Middle frame of a micro servo, between two covers: seams at Z 0 and 7.2 mm, outline 19.8 × 8.2. X runs from the lead's end; all axes are on the centre line.
- X 4.1: potentiometer from below, 6.0 × 3.0, flat 2.4 from its axis toward the lead, front at Z 4.9, 2.0 bush to Z 7.0. A 7.1 gear above it rests at Z 7.15 and brings the horn's push.
- X 8.7: 1.0 pin, foot at Z 3.6; gear of radius 3.5 rests at Z 5.95.
- X 12.9: 0.6 pin, foot at Z 5.05; gear rests at Z 5.95, root radius 0.66.
- X 16.125: motor 6.0 × 8.0 from below, front at Z 4.9; its 2.3 pinion passes up.
- Four 1.0 screws, 0.95 from the faces, in posts of radius 0.85 in both covers, whose walls are 0.5. The upper cover has a half-round rib of radius 0.5 on each side wall at X 11.2.
- Flat lead, 0.9 × 2.8, leaving downward at 45° through X 0.95, Z −5.9: squeeze it to 0.65 against the bottom cover's 45° seat.
- Board, 6.9 wide; its top slopes from Z −2.3 at X 2 to −4.0 at X 12.9: keep it down, clear of its wires near Y 2.5 from X 6.9 to 9.0 and near Y −2.5 from X 10.8 to 11.9.

200,000 a year, greased.

Every axis sits in this one piece, so a single mould sets the gear centres at the deck. At 200,000 a year it is injection moulded in PA6, which bears grease and pressed pins.

The gears rest below the upper seam, so the deck is a tray with its floor at Z 5.55. Pedestals 0.4 high carry the two pinned gears. The one at X 12.9 has a radius of 0.6, inside its gear's roots, and clears the neighbouring wheel by 0.1. A higher pad takes the horn's push.

The motor's bore centres it at 6.02 over the top 2.6 and widens below for glue. The potentiometer's pocket has the same flat and a 0.05 glue gap.

Each pin seat has a round mouth that bears the load, and three crush ribs below that grip the pin without straining its boss.

A tongue 3.0 wide reaches down with a 45° tip to clamp the lead. Two fingers end 0.1 above the board. Beside the tray, the screw holes leave only 0.28 of plastic.

CAD program (CadQuery, mm):

```python
"""Middle case. Z 0 here is the servo's bottom face, 5.9 below the lower seam, where the brief has its Z 0."""

import math
import cadquery as cq

LENGTH, WIDTH = 19.8, 8.2
WALL = 0.5  # the covers' thin walls, which the lips and the spigot fit inside
DRAFT = 0.6  # degrees
CORNER_R = 0.4
INSIDE_R = 0.25
ROOT_R = 0.15
LOWER_SEAM = 5.9
DECK = 13.1
GEAR_ROOM_R = 3.65  # about the output axis and pin A; it scallops the tray's walls beside gears 3 and 2
MIDDLE_WALL = 1.0
LIP_HIGH, LIP_THICK, LIP_PLAY, LIP_LEAD = 0.6, 0.4, 0.04, 0.1
LIP_SPANS = [(6.0, 6.8), (11.75, 17.7)]  # the deck's lips stand between the wheels, and between the cover's ribs and posts
TRAY_Z, TRAY_R, TRAY_TO, DECK_UNDER = 11.45, 3.1, 15.7, 10.8  # the deck is sunk, which gives the teeth their width
WEB, CORE_R = 0.9, 0.4
SEAT_LONG, GLUE_GAP = 2.6, 0.05  # the undrafted seats of motor and potentiometer, and their bond line
SCREW_IN = 0.95
POST_R = 0.85
SCREW_CLEAR = 1.05
SCREWS = [(x, y) for x in (SCREW_IN, LENGTH - SCREW_IN) for y in (SCREW_IN - WIDTH / 2, WIDTH / 2 - SCREW_IN)]
STAGE_CENTRES = [
    3.225,  # motor pinion to gear 1
    4.2,  # gear 1 to gear 2
    4.6,  # gear 2 to gear 3
]
OUTPUT_X = 4.1
PIN_A_X = OUTPUT_X + STAGE_CENTRES[2]
PIN_B_X = PIN_A_X + STAGE_CENTRES[1]
MOTOR_X = PIN_B_X + STAGE_CENTRES[0]
BORE_LEAD = 0.08
WHEEL_GAP = 0.25
THRUST_R = 0.95
PEDESTAL = 0.4  # gear 2's gate passes this far over the deck
PEDESTAL_B_R = 0.6  # inside the roots of gear 1's pinion, so that gear 2's teeth pass beside it
PAD_R, PAD_CUT = 1.6, 0.6  # the deck's pad under gear 3 takes the push on the horn; it is cut back for gear 2
GEAR_2_WHEEL = 0.95
GEAR_2_Z = TRAY_Z + PEDESTAL
GEAR_3_Z = GEAR_2_Z + GEAR_2_WHEEL + WHEEL_GAP
PIN_A_D = 1.0
PIN_A_Z = 9.5
PIN_B_D = 0.6
PIN_B_Z = 10.95
CRUSH_R, CRUSH_GRIP, CRUSH_SHARE = 0.12, 0.05, 0.6
PIN_PLAY = 0.03
PIN_BOSS_R = 1.3
MOTOR_D = 6.0
MOTOR_EDGE = 0.4
MOTOR_FIT = 0.02
PINION_HOLE = 3.2
POT_D = 6.0
POT_FLAT = 2.4
BUSH_D = 2.0
BUSH_FIT = 0.01
BOARD_Z, BOARD_TILT, BOARD_FROM, BOARD_TO = 2.8, 9, 1.95, 12.9
BOARD_THICK = 0.8
BOARD_PLAY = 0.1
BOARD_SEAT = cq.Location((BOARD_FROM, 0, BOARD_Z), (0, 1, 0), BOARD_TILT) * cq.Location((-BOARD_FROM, 0, 0))
FINGERS, FINGER_WIDE, FINGER_THICK = [(11.0, 1), (8.0, -1)], 1.4, 0.75  # place and side: each on the edge where no wire is
CLAMP_GAP = 0.65
TONGUE_WIDE = 3.0
LEAD_OUT = 0.95


def level(z, x=0.0):
    return cq.Workplane("XY", origin=(x, 0, z))


def lean(high):
    """What the draft takes off a wall over that height."""
    return high * math.tan(math.radians(DRAFT))


def drafted(plan, z, high, edge):
    """A prism on the plan that narrows away from it by the draft, its far edge rounded; it hangs down if high is negative."""
    wires = [plan(z, 0).val(), plan(z + high, lean(abs(high))).val()]
    prism = cq.Workplane(obj=cq.Solid.makeLoft(wires, True))
    return prism.faces(">Z" if high > 0 else "<Z").edges().fillet(edge)


def tray(z, inset):
    """The tray's plan: a slot with room for two gears, its inward corners rounded."""
    gear, side = GEAR_ROOM_R - inset, TRAY_R - inset
    reach, rise = GEAR_ROOM_R + CORE_R, TRAY_R + CORE_R  # to the centres of the corners' arcs
    run = math.sqrt(reach**2 - rise**2)
    x, y = gear * run / reach, gear * rise / reach
    return (
        level(z)
        .moveTo(OUTPUT_X + x, -y)
        .threePointArc((OUTPUT_X - gear, 0), (OUTPUT_X + x, y))
        .tangentArcPoint((OUTPUT_X + run, side), relative=False)
        .lineTo(PIN_A_X - run, side)
        .tangentArcPoint((PIN_A_X - x, y), relative=False)
        .tangentArcPoint((PIN_A_X + x, y), relative=False)
        .tangentArcPoint((PIN_A_X + run, side), relative=False)
        .lineTo(TRAY_TO, side)
        .threePointArc((TRAY_TO + side, 0), (TRAY_TO, -side))
        .lineTo(PIN_A_X + run, -side)
        .tangentArcPoint((PIN_A_X + x, -y), relative=False)
        .tangentArcPoint((PIN_A_X - x, -y), relative=False)
        .tangentArcPoint((PIN_A_X - run, -side), relative=False)
        .lineTo(OUTPUT_X + run, -side)
        .tangentArcPoint((OUTPUT_X + x, -y), relative=False)
        .close()
    )


def wire_room(z, inset):
    """The plan inside the walls and the screw posts, up to the motor's sleeve."""
    wall, post, sleeve = MIDDLE_WALL + inset, POST_R + LIP_THICK + inset, MOTOR_D / 2 + WEB + inset
    side, screw_y = WIDTH / 2 - wall, WIDTH / 2 - SCREW_IN
    # Corners between walls and posts
    reach, near = POST_R + LIP_THICK + INSIDE_R, MIDDLE_WALL + INSIDE_R - SCREW_IN
    far = math.sqrt(reach**2 - near**2)
    short, long = post * near / reach, post * far / reach
    # Corners between walls and sleeve
    sleeve_reach, rise = MOTOR_D / 2 + WEB + CORE_R, WIDTH / 2 - MIDDLE_WALL - CORE_R
    run = math.sqrt(sleeve_reach**2 - rise**2)
    x, y = MOTOR_X - sleeve * run / sleeve_reach, sleeve * rise / sleeve_reach
    return (
        level(z)
        .moveTo(wall, far - screw_y)
        .lineTo(wall, screw_y - far)
        .tangentArcPoint((SCREW_IN + short, screw_y - long), relative=False)
        .tangentArcPoint((SCREW_IN + long, screw_y - short), relative=False)
        .tangentArcPoint((SCREW_IN + far, side), relative=False)
        .lineTo(MOTOR_X - run, side)
        .tangentArcPoint((x, y), relative=False)
        .threePointArc((MOTOR_X - sleeve, 0), (x, -y))
        .tangentArcPoint((MOTOR_X - run, -side), relative=False)
        .lineTo(SCREW_IN + far, -side)
        .tangentArcPoint((SCREW_IN + long, short - screw_y), relative=False)
        .tangentArcPoint((SCREW_IN + short, long - screw_y), relative=False)
        .tangentArcPoint((wall, far - screw_y), relative=False)
        .close()
    )


def disc(x, z, radius, high):
    return level(z, x).circle(radius).extrude(high)


def flat_disc(x, z, radius, flat, high):
    """A disc with a flat at that place along X from its centre."""
    half = math.sqrt(radius**2 - flat**2)
    return level(z, x).moveTo(flat, -half).threePointArc((-math.copysign(radius, flat), 0), (flat, half)).close().extrude(high)


def jaw_x(z, side):
    """Where a face of the lead's clamp lies at that height: side is -1 for the tongue's, 1 for the seat's."""
    return LEAD_OUT + z + side * CLAMP_GAP / math.sqrt(2)


def on_board(x, z):
    """Where a point of the board's own frame lies in the servo's, as X and Z."""
    point = (BOARD_SEAT * cq.Location((x, 0, z))).toTuple()[0]
    return point[0], point[2]


seat_z, mouth = DECK_UNDER - SEAT_LONG, LOWER_SEAM - LIP_HIGH
lip_y, lip_from = WIDTH / 2 - WALL - LIP_PLAY, SCREW_IN + POST_R + INSIDE_R + LIP_PLAY
case = (
    level(LOWER_SEAM, LENGTH / 2)
    .placeSketch(cq.Sketch().rect(LENGTH, WIDTH).vertices().fillet(CORNER_R))
    .extrude(DECK - LOWER_SEAM, taper=DRAFT)
)

# Lips that set the top cover on the deck
for start, end in LIP_SPANS:
    case = case.union(
        level(DECK, (start + end) / 2).rarray(1, 2 * lip_y - LIP_THICK, 1, 2).rect(end - start, LIP_THICK).extrude(LIP_HIGH)
    )
case = case.union(
    level(DECK, LENGTH - WALL - LIP_PLAY - LIP_THICK / 2).rect(LIP_THICK, WIDTH - 2 * lip_from).extrude(LIP_HIGH)
)
case = case.faces(">Z").edges().chamfer(LIP_LEAD)

# Tray that the lowest gears run in
case = case.cut(drafted(tray, DECK, TRAY_Z - DECK, ROOT_R))

# Spigot that sets the bottom cover; it ends where the motor comes up to the wall
spigot_from, spigot_to = WALL + LIP_PLAY, LENGTH - lip_from - LIP_THICK
post_side = 2 * (SCREW_IN + POST_R + LIP_PLAY)
posts = (
    level(mouth)
    .rarray(1, WIDTH, 1, 2)
    .rect(post_side, post_side)
    .extrude(LIP_HIGH)
    .edges("|Z")
    .fillet(POST_R + LIP_PLAY)
)
spigot = (
    level(mouth, spigot_from)
    .box(spigot_to - spigot_from, 2 * lip_y, LIP_HIGH, centered=(False, True, False))
    .cut(posts)
    .edges("|Z")
    .filter(
        lambda e: e.Center().x < spigot_from + 0.001
        or (abs(e.Center().y) > lip_y - 0.001 and e.Center().x < spigot_to - 0.001)
    )
    .fillet(INSIDE_R)
)
case = case.union(spigot).faces("<Z").edges().chamfer(LIP_LEAD)

# Room for the wires, up to the motor's sleeve
case = case.cut(drafted(wire_room, mouth, DECK_UNDER - mouth, ROOT_R))

# Potentiometer's block and its keyed pocket
case = case.union(
    level(seat_z, WALL).box(
        PIN_A_X - PIN_BOSS_R + WEB / 2 - WALL, WIDTH - 2 * WALL, SEAT_LONG, centered=(False, True, False)
    )
)
case = case.cut(flat_disc(OUTPUT_X, seat_z, POT_D / 2 + GLUE_GAP, -POT_FLAT - GLUE_GAP, SEAT_LONG))

# Boss under pin A, tied to that block
case = case.union(disc(PIN_A_X, DECK_UNDER, PIN_BOSS_R, PIN_A_Z - WALL - DECK_UNDER))

# Rib along the potentiometer's flat; it runs on as the tongue that clamps the lead
back, front = WALL + LIP_PLAY + LIP_LEAD / 2 - lean(seat_z - mouth), OUTPUT_X - POT_FLAT - GLUE_GAP
case = case.union(
    level(seat_z, (back + front) / 2)
    .rect(front - back, TONGUE_WIDE + 2 * lean(seat_z - WALL))
    .extrude(WALL - seat_z, taper=DRAFT)
)

# Two ribs that run on as fingers and keep the board down
case = case.union(
    level(DECK_UNDER)
    .pushPoints([(x, side * (lip_y - LIP_PLAY / 2 - FINGER_THICK / 2)) for x, side in FINGERS])
    .rect(FINGER_WIDE, FINGER_THICK)
    .extrude(WALL - DECK_UNDER, taper=DRAFT)
)

# The tongue's tip slopes with the lead, and the fingers' tips with the board
high, low = (on_board(x, BOARD_THICK + BOARD_PLAY) for x in (OUTPUT_X, BOARD_TO))
case = case.cut(
    cq.Workplane("XZ")
    .polyline([(jaw_x(0, -1), 0), (low[0], 0), low, high, (jaw_x(BOARD_Z, -1), BOARD_Z)])
    .close()
    .extrude(WIDTH / 2, both=True)
)

# Motor's bore: a seat that centres it, a wider length for the glue, and the hole that its pinion passes
seat, guide, corner = (MOTOR_D + MOTOR_FIT) / 2, MOTOR_D / 2 + GLUE_GAP, 0.6 * MOTOR_EDGE
case = case.cut(
    cq.Workplane("XZ", origin=(MOTOR_X, 0, 0))
    .polyline(
        [
            (0, mouth),
            (guide + lean(seat_z - mouth), mouth),
            (guide, seat_z - corner),
            (seat, seat_z),
            (seat, DECK_UNDER - corner),
            (seat - corner, DECK_UNDER),
            (PINION_HOLE / 2, DECK_UNDER),
            (PINION_HOLE / 2, TRAY_Z),
            (0, TRAY_Z),
        ]
    )
    .close()
    .revolve(360, (0, 0, 0), (0, 1, 0))
)

# Thrust pad of gear 3, and the hole of the potentiometer's bush
case = case.union(flat_disc(OUTPUT_X, TRAY_Z, PAD_R, PAD_CUT, GEAR_3_Z - TRAY_Z))
case = case.cut(disc(OUTPUT_X, DECK_UNDER, (BUSH_D + BUSH_FIT) / 2, GEAR_3_Z - DECK_UNDER))

# Thrust pedestals and seats of the gear pins, with their crush ribs
for x, d, z, pedestal in ((PIN_A_X, PIN_A_D, PIN_A_Z, THRUST_R), (PIN_B_X, PIN_B_D, PIN_B_Z, PEDESTAL_B_R)):
    top, bore_r = TRAY_Z + PEDESTAL, (d + PIN_PLAY) / 2
    bore = (
        cq.Workplane("XZ", origin=(x, 0, 0))
        .polyline([(0, z), (bore_r, z), (bore_r, top - BORE_LEAD), (bore_r + BORE_LEAD, top), (0, top)])
        .close()
        .revolve(360, (0, 0, 0), (0, 1, 0))
    )
    ribs = (
        level(z, x)
        .polarArray((d - CRUSH_GRIP) / 2 + CRUSH_R, 0, 360, 3)
        .circle(CRUSH_R)
        .extrude(CRUSH_SHARE * (top - z))
    )
    case = case.union(disc(x, TRAY_Z, pedestal, PEDESTAL)).cut(bore).union(ribs)

# Screw holes
case = case.cut(
    level(LOWER_SEAM)
    .pushPoints(SCREWS)
    .circle(SCREW_CLEAR / 2 + lean(DECK - LOWER_SEAM))
    .extrude(DECK - LOWER_SEAM, taper=DRAFT)
)

result = case
```
